Two arm units of a stone clamp slide on 70 mm square beams in one shared tube, 92 mm wide and 72 mm high inside. Each beam is too short to stay guided when drawn out, and this part must lengthen its hold without meeting the opposite beam. Measured from the tube's middle in mid position, the beam runs from 125 mm to a housing at 450 mm; it travels ±120 mm, and the tube's mouth is at 320 mm. Between the beam's side and the tube's wall there are 10 mm; the opposite beam stands 12 mm from the same wall. Hose connections of 18 mm pass out through that side at 141 and 175 mm, 0.8 mm above the beam's centre line. A tipping moment of 1.06 kN m acts in the upright plane, held down by a screw at 308 mm. 300 a year are needed.

Drawn out fully, the beam alone would keep 75 mm in the tube. An upright plate welded along its side can run on past the other beam. It starts 5 mm from the middle, so 195 mm stay guided.

The inner end then bears with 1.06 kN m / 0.183 m = 5.8 kN, 120 mm beyond the beam. A plate 6 mm thick and 70 mm high has 4.9 cm³ on edge, which gives about 140 N/mm² in S355. It fills 6 of the 10 mm beside the beam and leaves 4 mm to the wall and 2 mm to the opposite beam.

The plate runs the beam's whole length to the housing and is welded to both. A slot 22 mm wide and 56 mm long lets the hose connections out. Two windows of 80 × 28 mm lie further along. It is laser-cut, with the inner corners rounded to 4 mm.

The model, in FreeCAD:

```python
"""Beam tail. Welded along the slotted side of a beam. It runs on past the beam's inner end, so 195 mm stay guided at the widest span."""

import FreeCAD as App
import Part
from FreeCAD import Vector

FIT = 0.2  # play between the beam and the tube's floor
CROSS = 80
CROSS_WALL = 4
PORT_SLOT = 22
BEAM = 70
BEAM_Y = 125
BEAM_DROP = (CROSS - BEAM) / 2 - CROSS_WALL - FIT
TAIL_T, TAIL_Y, TAIL_WINDOW, TAIL_WINDOWS = 6, 5, (80, 28), [270, 380]
HOUSING_BACK = 456
BACK_T = 6
SIDE_PORTS = [141, 175]


def slot(x, y, length, width):
    """A slot through the plate, centred on x, y; length is overall."""
    r = width / 2
    a = length / 2 - r
    wire = Part.Wire([
        Part.LineSegment(Vector(x - a, y - r, 0), Vector(x + a, y - r, 0)).toShape(),
        Part.Arc(Vector(x + a, y - r, 0), Vector(x + a + r, y, 0), Vector(x + a, y + r, 0)).toShape(),
        Part.LineSegment(Vector(x + a, y + r, 0), Vector(x - a, y + r, 0)).toShape(),
        Part.Arc(Vector(x - a, y + r, 0), Vector(x - a - r, y, 0), Vector(x - a, y - r, 0)).toShape(),
    ])
    return Part.Face(wire).extrude(Vector(0, 0, TAIL_T))


BEAM_L = HOUSING_BACK - BACK_T - BEAM_Y

end, half = BEAM_Y + BEAM_L, BEAM / 2
part = Part.makeBox(end - TAIL_Y, BEAM, TAIL_T, Vector(TAIL_Y, -half, 0))
corners = [
    e for e in part.Edges
    if abs(e.CenterOfMass.x - TAIL_Y) < 1e-3 and abs(e.CenterOfMass.z - TAIL_T / 2) < 1e-3
]
part = part.makeFillet(4, corners)

part = part.cut(slot(sum(SIDE_PORTS) / 2, BEAM_DROP, SIDE_PORTS[1] - SIDE_PORTS[0] + PORT_SLOT, PORT_SLOT))
for y in TAIL_WINDOWS:
    part = part.cut(slot(y, 0, *TAIL_WINDOW))

result = part
Part.show(result)
```
